The magnet body of a 24 V holding brake must pull a 50 mm armature, 0.15 mm away, off six springs of 10.5 N when hot and at 21.6 V, and let go when switched off; 20,000 are needed a year. From its pole face and axis, it holds a bobbin (23.3 bore, 36.7 outside, 9.2 mm long) with leads leaving at 0°, and at radius 21.5 mm the 3.6 mm springs, 8.15 mm long as fitted (27°, every 60°), and three M2.5 spacer screws (45°, every 120°). Its back seats 12.8 mm behind the poles in a 50.3 mm bore on three M3 (radius 21.5, 105°, every 120°) and supports a 22 mm bearing's outer ring, clear of its 17.2 mm seal; three M3 pass at radius 22.2 mm (70°, every 120°), and a 9.9 mm shaft turns inside.

Flux has to rise and fall quickly in a ring full of recesses, so the yoke is pressed from soft magnetic iron powder, then drilled, tapped and ground.

The coil's groove runs from 23 to 37 mm and is 9.5 mm deep. The 3.3 mm floor left behind it offers 2π × 11.5 × 3.3 = 238 mm² to the flux, close to the inner pole's 283 mm². The pull is estimated at 135 N against 63 N of springs, still to be tested.

The inner pole is ground 0.05 mm low. Without that gap the armature would close on it iron to iron, and remanence could delay the brake.

Spring pockets are 4 mm wide and 8 mm deep. Notches 4 mm wide give the passing M3 screws 0.5 mm on each side. A recess 18 mm across in the back keeps it off the bearing's seal and inner ring.

CAD program (CadQuery, mm):

```python
"""Brake yoke."""

import math
import cadquery as cq

BRAKE_R, SPACER_ANGLE, YOKE_SCREW_ANGLE, SPRING_ANGLE, SPRINGS = 21.5, 45, 105, 27, 6
YOKE_D = 50
YOKE_L = 12.8
YOKE_BORE = 13
GROOVE_ID, GROOVE_OD, GROOVE_DEPTH, LEAD_SLOT_W, LEAD_SLOT_R = 23, 37, 9.5, 4, 20.2
YOKE_RELIEF_D, YOKE_RELIEF_DEPTH = 18, 0.5
RESIDUAL_GAP = 0.05  # the inner pole is ground low: remanence holds 20 N at most against 66 N of the springs
SPACER_TAP_DEPTH, SPACER_DRILL_DEPTH, YOKE_TAP_DEPTH, YOKE_DRILL_DEPTH = 5.5, 7.5, 6.5, 8.5
POCKET_D = 4
POCKET_DEPTH = 8
HOUSING_SCREW_ANGLE = 70


def tan(degrees):
    return math.tan(math.radians(degrees))


def polar(radius, angle):
    return radius * math.cos(math.radians(angle)), radius * math.sin(math.radians(angle))


def circle_of(radius, count, first):
    return [polar(radius, first + 360 * k / count) for k in range(count)]


SPACER_HOLES, YOKE_HOLES = circle_of(BRAKE_R, 3, SPACER_ANGLE), circle_of(BRAKE_R, 3, YOKE_SCREW_ANGLE)
SPRING_HOLES = circle_of(BRAKE_R, SPRINGS, SPRING_ANGLE)


def revolved(points):
    """Half a section, as (radius, z), revolved about z."""
    return cq.Workplane("XZ").polyline(points).close().revolve(360, (0, 0, 0), (0, 1, 0))


def blind_hole(d, depth, drill, drill_depth):
    """A tapped or reamed blind hole from z = 0 down, with the drill's point."""
    return revolved([(0, 0), (d / 2, 0), (d / 2, -depth), (drill / 2, -depth), (drill / 2, -drill_depth), (0, -drill_depth - drill / 2 / tan(59))])


def brake_notches(count, first):
    """Open to the rim: the way of the passing M3 screws."""
    return (
        cq.Workplane("XY")
        .polarArray(LEAD_SLOT_R + 10 / 2, first, 360, count)
        .rect(10, LEAD_SLOT_W)
        .extrude(YOKE_L)
        .edges("|Z")
        .fillet(1.5)
    )


YOKE_BACK = [(YOKE_D / 2, YOKE_L - 0.5), (YOKE_D / 2 - 0.2, YOKE_L - 0.5), (YOKE_D / 2 - 0.8, YOKE_L), (YOKE_RELIEF_D / 2 + 0.1, YOKE_L), (YOKE_RELIEF_D / 2, YOKE_L - YOKE_RELIEF_DEPTH), (YOKE_BORE / 2, YOKE_L - YOKE_RELIEF_DEPTH)]


def yoke_groove():
    """The coil's groove with the slot for its leads."""
    lead_slot = cq.Workplane("XY").box(YOKE_D / 2 + 1, LEAD_SLOT_W, GROOVE_DEPTH, centered=(False, True, False))
    inner_pole = cq.Workplane("XY").circle(GROOVE_ID / 2).extrude(GROOVE_DEPTH)
    return cq.Workplane("XY").circle(GROOVE_OD / 2).extrude(GROOVE_DEPTH).union(lead_slot).cut(inner_pole)


yoke = (
    revolved([(YOKE_BORE / 2, 0), (YOKE_D / 2, 0), *YOKE_BACK])
    .cut(yoke_groove())
    .cut(brake_notches(3, HOUSING_SCREW_ANGLE))
    .cut(cq.Workplane("XY").circle((GROOVE_ID + GROOVE_OD) / 4).extrude(RESIDUAL_GAP))
    .cut(cq.Workplane("XY").pushPoints(SPRING_HOLES).circle(POCKET_D / 2).extrude(POCKET_DEPTH))
)

spacer_hole = blind_hole(2.5, SPACER_TAP_DEPTH, 2.05, SPACER_DRILL_DEPTH).mirror("XY")
for x, y in SPACER_HOLES:
    yoke = yoke.cut(spacer_hole.translate((x, y, 0)))

yoke_hole = blind_hole(3, YOKE_TAP_DEPTH, 2.5, YOKE_DRILL_DEPTH)
for x, y in YOKE_HOLES:
    yoke = yoke.cut(yoke_hole.translate((x, y, YOKE_L)))

result = yoke
```
